- Datum: centre of the cold face of a 40 × 40 mm thermoelectric module that faces up.
- Job: lift that cold through insulation to a flat tray bed 36 mm above, and hold the bed down.
- Below: a heat sink clamps the module against this part with two M3 × 16 screws at (27, 8) and (−27, −8) mm; 6 mm of each screw reaches past the module.
- Above: the bed, 2 mm thick, is held by two M3 × 8 screws at (±16, −3) mm.
- A floor, 2 mm thick, surrounds the module and the clamp screws; its top is 2 mm below the datum. The floor's opening is 66 × 46 mm with 3 mm corners, long side along the first axis.
- Heat: 25 W, with no more than 3 K lost over the height.
- Condensation on all sides.
- 400 a year.

Height is set by the bed, so the section decides the loss. A solid 64 × 40 mm block of 6061 aluminium loses 25 × 0.036 / (167 × 0.00256) = 2.1 K over 36 mm. The module takes this heat through only 40 of the 64 mm, and the narrowing flow adds up to 0.3 K: 2.4 K in all, within the limit. Keeping only the module's 40 × 40 mm would lose 3.4 K, over the limit, and would leave no metal for the clamp screws.

The length of 64 mm puts those screws beside the module, 5.5 mm clear of its edge, and keeps each end of the block 1 mm inside the edge of the opening below it. All four threads are blind M3, 9 mm deep. The screws reach in 6 mm, so they pull tight before they bottom, and water can't run through the block along a hole.

The block is milled from bar. Both end faces must be flat and parallel for thin, even heat paste; the sides are plain so that insulation can lie close against them.

The part in CadQuery (millimetres):

```python
"""Cold block."""

import cadquery as cq

PLATE = 2
M3 = 3


def blind(d, depth):
    """A blind hole that ends in the drill's point."""
    return (
        cq.Workplane("XZ")
        .polyline([(0, 0), (d / 2, 0), (d / 2, -depth), (0, -depth - 0.3 * d)])
        .close()
        .revolve(360, (0, 0), (0, 1))
    )


PELTIER_T = 4
DECK_Z = 88
SINK_TAPS = [(27, 8), (-27, -8)]
BED_Z = 126
BED_SCREWS = [(-16, -3), (16, -3)]  # hold the bed on the block
COLD_BLOCK = (64, 40, BED_Z - (DECK_Z - PLATE) - PELTIER_T)

w, d, h = COLD_BLOCK
cold = cq.Workplane("XY").box(w, d, h, centered=(True, True, False))

tap = blind(M3, 9)
for x, y in SINK_TAPS:
    cold = cold.cut(tap.rotate((0, 0, 0), (1, 0, 0), 180).translate((x, y, 0)))
for x, y in BED_SCREWS:
    cold = cold.cut(tap.translate((x, y, h)))

result = cold
```
